At the bottom of our pump's 48,000 rpm spindle one small part does two jobs. It holds the lower bearing's inner ring on the shaft, and it is the lower of two planes where we trim the balance. Trimming uses M3 x 4 mm set screws, fitted from below with the cooling plate off.

Distances run down from the underside of the bearing:
- **Inner ring:** 8 mm bore, 12.5 mm outside. It turns; the outer ring, 17.6 mm inside, does not.
- **Shaft stud:** M6, threaded from 1.5 to 9.5 mm.
- **Bearing cup:** a fixed 16 mm hole, down to 2.7 mm.
- **Shim:** a fixed 19 mm hole, down to 3.2 mm.
- **Holder:** a fixed 23 mm bore, from 3.2 to 12 mm.

The 30 N bearing preload pushes the inner ring up against its shoulder, away from this part. It runs in fore-vacuum at up to 100 °C. We need 300 a year.

The nut has to reach up through a 16 mm hole to touch only the turning ring, yet carry trim weights as far out as it can. That gives a narrow boss on a wide flange.

- **Boss:** 11.5 mm across, inside the inner ring's 12.5 mm, and 2.25 mm clear of the cup.
- **Flange:** 21.5 mm across, 0.75 mm clear of the holder's bore. It starts 4.5 mm down, 1.3 mm below the shim.
- **Trim holes:** eight M3 threads at 7.8 mm radius. The flange is 4 mm thick, so a 4 mm screw lies flush. A 0.15 g screw pulls outward with 0.00015 × 5,027² × 0.0078 = 30 N. The holes also take a pin spanner.
- **Thread:** M6 through all 8.5 mm, of which 7 mm engages the stud. Threads alone don't keep the nut or its set screws from working loose at speed, where a loose one upsets the balance or comes off, so both are fitted with vacuum-grade thread lock. It has to cure before the spindle runs, trial runs for balancing included.

It is turned from 7075-T6, then drilled and tapped. Steel would hang about 7 g more on the end of the spindle (1.45 cm³ × 5 g/cm³).

The part in FreeCAD (millimetres):

```python
"""Balance nut, boss up: z = 0 is the flange's underside, and the bearing's underside lies at z = 8.5."""

import FreeCAD as App
import Part
from FreeCAD import Vector

FINE = 0.3
LOWER_STUD = 6  # M6; the nut and its set screws are fitted with vacuum-grade thread lock
TRIM_D, TRIM_T, TRIM_BOSS, TRIM_H, TRIM_HOLES = 21.5, 4, 11.5, 8.5, (7.8, 8, 0)

profile = Part.makePolygon([
    Vector(LOWER_STUD / 2, 0, 0),
    Vector(TRIM_D / 2, 0, 0),
    Vector(TRIM_D / 2, 0, TRIM_T - FINE),
    Vector(TRIM_D / 2 - FINE, 0, TRIM_T),
    Vector(TRIM_BOSS / 2, 0, TRIM_T),
    Vector(TRIM_BOSS / 2, 0, TRIM_H),
    Vector(LOWER_STUD / 2, 0, TRIM_H),
    Vector(LOWER_STUD / 2, 0, 0),
])
nut = Part.Face(profile).revolve(Vector(0, 0, 0), Vector(0, 0, 1), 360)

radius, count, start = TRIM_HOLES
hole = Part.makeCylinder(1.5, TRIM_H + 2, Vector(radius, 0, -1))  # M3; they also take a pin spanner
holes = [hole.rotated(Vector(0, 0, 0), Vector(0, 0, 1), start + i * 360 / count) for i in range(count)]

result = nut.cut(holes)
Part.show(result)
```
